A flight controller board, 112 mm across and 104 mm long, needs a tray that carries it in a helicopter's nose and screens its left and right sides; a separate lid closes the top, front and rear. Four rubber mounts below and four 10 mm spacers under the board share one pattern of M3 studs, 100 mm across by 92 mm along. Heights count from the tray's underside: the lid's roof rests on pillars at 72.8 mm, and its front and rear walls are 113.6 mm apart inside. The engine shakes everything nearby, weight counts, and 30 are needed a year.

With the lid closing three sides, the tray needs only a floor and two walls. That is a plain U, laser-cut from 5052 sheet and folded twice, with no corners to weld. The metal also screens the board from the ignition.

The sheet is 1.2 mm thick, and the folded walls stiffen the floor between its mounts. The U is 124 mm wide outside, so the board has 4.8 mm to each wall.

It is 110 mm long. That covers the 104 mm board and leaves 1.8 mm to the lid's wall at each end. The walls stop at 72.5 mm, 0.3 mm under the roof, so the lid rests on its pillars and doesn't rattle on the walls. Four 3.4 mm holes on 100 × 92 mm let the mounts' studs through to the spacers.

The model, in FreeCAD:

```python
"""Box base."""

import FreeCAD as App
import Part
from FreeCAD import Vector

Z = Vector(0, 0, 1)
SIDES = (1, -1)  # port, starboard
CLEAR = {3: 3.4, 4: 4.5, 5: 5.5, 6: 6.6, 8: 9, 10: 11}
BOX_T = 1.2
BOX_PILLAR = 60
BOARD_Z = BOX_T + 10
BOX = (124, 116, BOARD_Z + 1.6 + BOX_PILLAR)
BOX_HOLES = [(a * 50, b * 46) for a in SIDES for b in SIDES]


def drill(shape, points, way, d, depth):
    return shape.cut([Part.makeCylinder(d / 2, depth, Vector(*p), way) for p in points])


def rounded_block(width, length, bottom, top, radius):
    """A block along Y, with its two long lower edges rounded."""
    block = Part.makeBox(width, length, top - bottom, Vector(-width / 2, -length / 2, bottom))
    edges = [e for e in block.Edges
             if abs(e.CenterOfMass.z - bottom) < 1e-6 and abs(e.CenterOfMass.y) < 1e-6]
    return block.makeFillet(radius, edges)


BOX_BEND = 1.5


def channel(width, length, height):
    """A U of sheet, open toward +Z."""
    outside = rounded_block(width, length, 0, height, BOX_BEND + BOX_T)
    inside = rounded_block(width - 2 * BOX_T, length, BOX_T, height, BOX_BEND)
    return outside.cut(inside)


base = channel(BOX[0], BOX[1] - 6, BOX[2] - 0.3)
base = drill(base, [(*p, 0) for p in BOX_HOLES], Z, CLEAR[3], BOX_T)

result = base.removeSplitter()
Part.show(result)
```
